A lifting arm passes through a tall slot in a truck's front panel. The slot must stay shut to fingers above and beside the arm at every height.

- Datum: x from the panel's front, y from the truck's centre, z from the floor with the arm in mid position. It travels 68 down and 77 up.
- Panel: x 0 to 3. Slot: y 200 to 295, z 78 to 505.
- Arm: y 254 to 274. Above z 411 its front edge is at x 8; below 396 it runs forward through the slot, with a 15 mm radius between.
- M5 threads in the arm's inner face at x 30, z 337 and 384.
- A plate ahead of the panel, at x -30 to -15, is fixed to the arm, travels with it and covers the slot up to z 335. A 4 mm lead, which also travels with the arm, passes through the slot at y 240, z 300.
- A mast flange stands behind the panel from y 282.
- A bridge overhead leaves y 186 to 284, up to x 12; a roof is at z 657.
- 200 a year.

The cover must travel with the arm, so it is screwed to it: one 2 mm DC01 sheet, laser-cut, with a single bend, then coated.

It rides at x 6 to 8, 3 mm behind the panel and against the arm's front edge. It spans y 190 to 280. That overlaps the slot's inner edge by 10 and leaves 2 to the mast flange.

The height follows from the travel. With the arm 68 down, the top at z 576 comes to 508, still 3 above the slot. With it 77 up, it reaches 653, through the bridge's opening and 4 under the roof. On the arm's inner side the lower edge lies at z 215, 120 below the top of the plate in front and so beyond a finger's length. An overlap of 10, down to z 325, wouldn't keep fingers out: 21 mm lie open between plate and sheet, so a finger could reach down behind the plate and in under the edge. The lead passes through an 8 mm notch, which is open toward the arm, so that the sheet goes on with the lead in place.

Below z 411 the sheet is notched for the arm's neck and its radius. There a flange turns back along the arm's inner face, with two 5.5 mm holes for the screws. Below the flange the sheet's edge is set back 2 mm to clear the bend, which leaves 6 mm open to the arm. On the neck's outer side 8 mm stay open to the mast flange.

The model, in CadQuery:

```python
"""Far shutter."""

import cadquery as cq

CLEAR = {3: 3.4, 4: 4.5, 5: 5.5, 6: 6.6, 8: 9, 10: 11, 12: 13.5}  # ISO 273 medium


def grid(us, vs):
    return [(u, v) for u in us for v in vs]


BODY_W = 340
PANEL_T = 3
SKIN_T = 2
SIDE_T = 6
SIDE_OUT = BODY_W - SKIN_T
SIDE_IN = SIDE_OUT - SIDE_T
SLOT_Y, SLOT_TOP = (200, 295), 505
MAST_FLANGE = 50
MAST_T = 14
FORK_TOP, FORK_LOWEST, STROKE = 153, 85, 145
LIFT_DOWN, LIFT_UP = FORK_LOWEST - FORK_TOP, FORK_LOWEST + STROKE - FORK_TOP
GUIDE_H = 43.8
GUIDE_PLAY = 0.2
HEEL_TOP = 335
FINGER = 26  # ISO 13854 asks 25: what the carriage keeps from the upper edge of the panel's slots
SHUTTER_X = PANEL_T + 3
ARM_T = 20
ARM_R = 15
ARM_NECK = SLOT_TOP - LIFT_UP - FINGER - 6
ARM_FRONT = SHUTTER_X + SKIN_T
ARM_IN = SIDE_IN - MAST_T - GUIDE_PLAY - GUIDE_H - ARM_T
SHUTTER_Y, SHUTTER_Z = (SLOT_Y[0] - 10, SIDE_IN - MAST_FLANGE - 2), (HEEL_TOP - 10, SLOT_TOP - LIFT_DOWN + 3)
SHUTTER_SCREWS = grid((ARM_FRONT + 22,), (SHUTTER_Z[0] + 12, ARM_NECK - 12))
SHUTTER_LOW = HEEL_TOP - 120  # the sheet's lower edge, beyond a finger's length behind the plate in front; SHUTTER_Z starts at the flange's
LEAD_AT, LEAD_WAY = (240, 300), 8  # y and z of the lead through the slot, and the width of its notch

t, (y0, y1), (low, top) = SKIN_T, SHUTTER_Y, SHUTTER_Z
fold, notch = ARM_IN - 2 * t, ARM_NECK + ARM_R

sheet = (
    cq.Workplane("YZ", origin=(SHUTTER_X, 0, 0))
    .polyline([(y0, SHUTTER_LOW), (fold - t, SHUTTER_LOW), (fold - t, notch), (y1, notch), (y1, top), (y0, top)])
    .close()
    .extrude(t)
    .edges("|X and (<Y or >Y or <Z)")
    .fillet(3)
    .edges("|X")
    .edges(cq.selectors.NearestToPointSelector((SHUTTER_X + t / 2, fold - t, notch)))
    .fillet(2)
)

# open toward the arm
lead_y0 = LEAD_AT[0] - LEAD_WAY / 2
lead = (
    cq.Workplane("YZ", origin=(SHUTTER_X, 0, 0))
    .center((lead_y0 + ARM_IN) / 2, LEAD_AT[1])
    .rect(ARM_IN - lead_y0, LEAD_WAY)
    .extrude(t)
    .edges("|X")
    .fillet(3)
)

# A square-ended flange; its flat part is 32 long, its inner bend radius t
flange = (
    cq.Workplane("XY", origin=(0, 0, low))
    .moveTo(SHUTTER_X, fold - t)
    .lineTo(SHUTTER_X, fold)
    .tangentArcPoint((2 * t, 2 * t))
    .line(32, 0)
    .line(0, -t)
    .line(-32, 0)
    .tangentArcPoint((-t, -t))
    .lineTo(ARM_FRONT, fold - t)
    .close()
    .extrude(ARM_NECK - low)
)

screws = (
    cq.Workplane("XZ", origin=(0, ARM_IN, 0))
    .pushPoints(SHUTTER_SCREWS)
    .circle(CLEAR[5] / 2)
    .extrude(t)
)

result = sheet.cut(lead).union(flange).cut(screws)
```
